A servo tilts the panel of a small indoor solar tracker through this ear, which joins the servo's horn to the panel's carrier. Measured from the tilt axis, the carrier is a 2 mm plate whose back face lies 20.5 mm away; it has two slots, 2.2 x 10.2 mm, centred 10 mm to either side of the axis. The horn is a double arm 34 mm long, parallel to the carrier, with holes for M1.6 bolts at 12.5 mm to either side and an M2 shaft screw in the middle. The torque reaches 0.18 N m. Behind the ear are the servo's two fixing screws, with 4 mm heads, 8.55 mm above the axis and 19.25 mm below it; a screwdriver must reach both when the carrier lies level on top. We need 2,000 a year.

Torque enters at two bolts 25 mm apart, 0.18 / 0.025 = 7.2 N each, and leaves through two tenons. On a 1.6 mm bolt in 2 mm plywood that is 7.2 / (1.6 x 2) = 2.3 MPa of bearing pressure, so laser-cut plywood is enough.

The ear is 38 mm wide along the horn, which leaves 5.6 mm of wood outside each 1.8 mm bolt hole. Two 10 mm tenons with 0.4 mm chamfers enter the carrier and are glued; their shoulders set the 20.5 mm.

Past the axis the ear ends after 7 mm, with 7 mm corner radii. With the carrier level, the servo's lower screw is therefore in the open. The upper one lies behind the ear, so a 5 mm hole 8.55 mm from the axis lets the screwdriver through. The shaft screw has a 2.2 mm hole.

The part in build123d (millimetres):

```python
"""Horn ear."""

from build123d import *

PLY = 2
LEAD_IN = 0.4  # on the corners of each tenon
M2_HOLE = 2.2
M1_6_HOLE = 1.8
SERVO_L = 22.7
SERVO_NOSE = 6
SERVO_HOLE_SPAN = 27.8
SERVO_MID = SERVO_NOSE - SERVO_L / 2
SERVO_HOLES = [(0, SERVO_MID + s * SERVO_HOLE_SPAN / 2) for s in (-1, 1)]
HORN_HOLES = [(0, s * 12.5) for s in (-1, 1)]
CARRIER_BACK = 20.5
EAR_W, EAR_TENON, EAR_TENON_AT, EAR_R = 38, 10, 10, 7
DRIVER_HOLE = 5  # lies over the upper servo screw when the panel is level
HANGING = (Align.CENTER, Align.MAX)


def tenon(width):
    """A tenon through one sheet, hanging from its shoulder on the x axis."""
    with BuildSketch() as tab:
        Rectangle(width, PLY, align=HANGING)
        chamfer(tab.vertices().group_by(Axis.Y)[0], LEAD_IN)
    return tab.sketch


tab = tenon(EAR_TENON)
with BuildPart() as ear:
    with BuildSketch() as outline:
        with Locations((-CARRIER_BACK, 0)):
            Rectangle(CARRIER_BACK + EAR_R, EAR_W, align=(Align.MIN, Align.CENTER))
        fillet(outline.vertices().group_by(Axis.X)[-1], EAR_R)
        with Locations((-CARRIER_BACK, 0)), GridLocations(0, 2 * EAR_TENON_AT, 1, 2):
            add(tab, rotation=-90)
    extrude(amount=PLY)
    Hole(M2_HOLE / 2)
    with Locations(*HORN_HOLES):
        Hole(M1_6_HOLE / 2)
    with Locations((-SERVO_HOLES[1][1], 0)):
        Hole(DRIVER_HOLE / 2)

result = ear.part
```
